We press a wafer cassette down with a weighted arm that swings 21°, and need the block in which it pivots and finds both its stops. Datum: the pivot axis, which runs across; the wheel side is the rear.

Above is a flat plate, 13.5 mm over the axis, with two holes for M4 screws 18 apart, 8.5 behind the axis. The 9 mm shaft runs in two flanged bearings, 17 by 5 with a flange 19 by 1.1, whose inner rings span 38.2 over all. The arm's axle ends in a 6 mm tip that reaches 10 into the block from its outer side, 22.5 from the pivot. It must stop 6° above level and 15° below.

A cassette passes 13.3 under the axis and needs 2 clear. A hand on the weight puts 225 N on the tip, downward. Vacuum, no trapped gas. 300 a year.

Pivot and stops must agree, so both holes are milled from one end in one set-up. The block is nickel-plated aluminium, 36 wide, 56 long and 24 high.

One bore, 16.99, runs right through. The flanges rest on the end faces, so no shoulders are needed, and the bearings span the 38.2.

A single round hole gives both stops: the tip's 6 plus its travel of 2 × 22.5 × sin 10.5° = 8.2 makes 14.2. It lies on the middle of the swing, 4.5° below level.

The underside is 10.5 below the axis, 2.8 clear of the cassette. That leaves only 1.66 of wall under the stop hole. I accept this for the passage; the 225 N and a dropped arm are to be tested there.

A 3 mm hole from the front vents the room between the bearings, and the two M4 threads open into the same room.

The model, in CadQuery:

```python
"""Pivot block. One bore for a presser's two bearings, and a wide hole in which the wheel axle's tip finds both stops; origin on the axis."""

from math import cos, radians, sin
import cadquery as cq

JACK_D = 6.35
CLAMP_D = 9.525
PITCH = {3: 0.5, 4: 0.7, 5: 0.8, 6: 1.0, JACK_D: 0.907, CLAMP_D: 1.588}
BEARING = {608: (8, 12.5, 22, 7), 698: (8, 11.5, 19, 6), 689: (9, 11.5, 17, 5), 63000: (10, 14.8, 26, 12)}  # bore, inner ring, outside, width
BLOCK_SEAT_D = BEARING[689][2]
SNUG = 0.01  # comes off the seat of a pressed outer ring (M7)
EDGE = 0.5
HEADROOM = 3.5
HOOD_TOP = 369 + HEADROOM
HOOD_T = 5
BLOCK_W = 36
BLOCK_Y = (207, 263)
BLOCK_CHAMFER = (11.5, 12.5)
BLOCK_UNDER = 10.5  # below the axis
BLOCK_REAR_CHAMFER, BLOCK_VENT_D, BLOCK_VENT_RISE = 9, 3, 2
BLOCK_SCREW_Y, BLOCK_SCREW_STEP = 235.5, 18
PRESSER_Y, PRESSER_Z, PRESSER_LIFT, PRESSER_DROP = 244, 350.5 + HEADROOM, 6, 21
ARM_STEP = 22.5
TAIL_TIP = (6, 10.5)
STOP_HOLE_D = round(TAIL_TIP[0] + 2 * ARM_STEP * sin(radians(PRESSER_DROP / 2)), 1)  # the tip and its travel; the wall under it is 1.66


def tap_blind(places, size, depth):
    thread = places.circle(size / 2).extrude(-depth)
    core = places.circle((size - PITCH[size]) / 2).extrude(-(depth + 3 * PITCH[size]))
    return thread.union(core)


rear, front, top = BLOCK_Y[0] - PRESSER_Y, BLOCK_Y[1] - PRESSER_Y, HOOD_TOP - HOOD_T - PRESSER_Z
long, high = BLOCK_CHAMFER
half, middle = radians(PRESSER_DROP / 2), radians(PRESSER_DROP / 2 - PRESSER_LIFT)
reach = ARM_STEP * cos(half)

block = (
    cq.Workplane("YZ")
    .polyline([
        (rear, BLOCK_REAR_CHAMFER - BLOCK_UNDER), (rear + BLOCK_REAR_CHAMFER, -BLOCK_UNDER), (front - long, -BLOCK_UNDER),
        (front, high - top), (front, top - high), (front - long, top), (rear, top)])
    .close()
    .extrude(BLOCK_W / 2, both=True)
    .faces("<X or >X").edges().chamfer(EDGE)
)

seat = cq.Workplane("YZ").circle((BLOCK_SEAT_D - SNUG) / 2).extrude(BLOCK_W, both=True)
stop_hole = (
    cq.Workplane("YZ")
    .moveTo(-reach * cos(middle), -reach * sin(middle))
    .circle(STOP_HOLE_D / 2)
    .extrude(BLOCK_W, both=True)
)
# vents the room between the bearings
vent = cq.Workplane("XZ", origin=(0, front, BLOCK_VENT_RISE)).circle(BLOCK_VENT_D / 2).extrude(front)
screws = cq.Workplane("XY", origin=(0, BLOCK_SCREW_Y - PRESSER_Y, top)).rarray(BLOCK_SCREW_STEP, 1, 2, 1)

result = (
    block
    .cut(seat)
    .cut(stop_hole)
    .cut(vent)
    .cut(tap_blind(screws, 4, 8.5))  # the cores open into the vented room between the bearings
)
```
